- Presses the long edge of a 4 mm acrylic pane on its foam tape, in a steel roof frame.
- Datum: the line of four M5 studs, at ±144 and ±432 mm from the strip's middle.
- On each stud the strip lands on a steel spacer, 8 mm outside and 5.3 mm bore, level with the pane's face. A flange nut 11.8 mm across clamps it with about 2.5 kN.
- The tape lies 7 to 16 mm inside the stud line and pushes back with about 0.3 N per mm of length. It is squeezed by only 1 mm.
- The pane ends 15 mm outside the stud line; a frame edge stands at 16.5 mm.
- Cross strips begin 524 mm from the middle, at both ends.
- Black; 4,000 a year.

Between studs 288 mm apart, the tape's full push would bow a flat 1.2 mm strip by about 6 mm even with its ends held, so the tape would lose most of its 1 mm of squeeze. So the strip is an angle, 30 × 10 mm, of 1.2 mm DC01. Its second moment is about 275 mm⁴, and even simply supported it bows by 5 × 0.3 × 288⁴ / (384 × 205,000 × 275) = 0.5 mm.

The short leg stands along the outer edge, away from the pane, where it clears the nuts. The 30 mm width reaches the pane's edge and covers 8 of the tape's 9 mm.

Holes are 6 mm: free on an M5 stud, yet small enough to land on the 8 mm spacer. The ring between them carries 2,500 / 22 = 114 MPa. At 1046 mm long, the strip stops 1 mm short of each cross strip. It is laser cut, bent once and powder coated.

The part in OpenSCAD (millimetres):

```openscad
// Long strip.

$fn = 96;

T = 1.2;
BEND_R = 1.2;
CORNER_R = 2; // on free corners
WINDOW_L = 1038;
STUD_MARGIN = 20;
SIDE_STUDS = 4;
SIDE_PITCH = 288;
STRIP_W = 30;
STRIP_H = 10;
STRIP_GAP = 1;
STRIP_HOLE = 6;
BEND_OUT = BEND_R + T;
END_Y = WINDOW_L / 2 + STUD_MARGIN;
LONG_STRIP = 2 * (END_Y - STRIP_W / 2 - STRIP_GAP);

length = LONG_STRIP;
eps = 0.1;

function bend(r, angles) = [
    for (a = angles)
        [STRIP_W / 2 - BEND_OUT + r * cos(a), -BEND_OUT + r * sin(a)]
];

module profile() {
    step = 360 / $fn;
    polygon(concat(
        [[-STRIP_W / 2, 0]],
        bend(BEND_OUT, [90 : -step : 0]),
        [[STRIP_W / 2, -STRIP_H], [STRIP_W / 2 - T, -STRIP_H]],
        bend(BEND_R, [0 : step : 90]),
        [[-STRIP_W / 2, -T]]
    ));
}

// Outline of a flange, rounded at its free edge and square at its back
module free_corners(edge, back) {
    hull() {
        for (side = [-1, 1])
            translate([side * (length / 2 - CORNER_R), edge + CORNER_R])
                circle(r = CORNER_R);
        translate([-length / 2, back - 1])
            square([length, 1]);
    }
}

module strip() {
    intersection() {
        rotate([90, 0, 90])
            linear_extrude(length + 2 * eps, center = true)
                profile();
        translate([0, 0, -STRIP_H - eps])
            linear_extrude(STRIP_H + 2 * eps)
                free_corners(-STRIP_W / 2, STRIP_W / 2 + eps);
        rotate([90, 0, 0])
            linear_extrude(STRIP_W + 2 * eps, center = true)
                free_corners(-STRIP_H, eps);
    }
}

difference() {
    strip();
    for (i = [0 : SIDE_STUDS - 1])
        translate([(i - (SIDE_STUDS - 1) / 2) * SIDE_PITCH, 0, -T - eps])
            cylinder(d = STRIP_HOLE, h = T + 2 * eps);
}
```
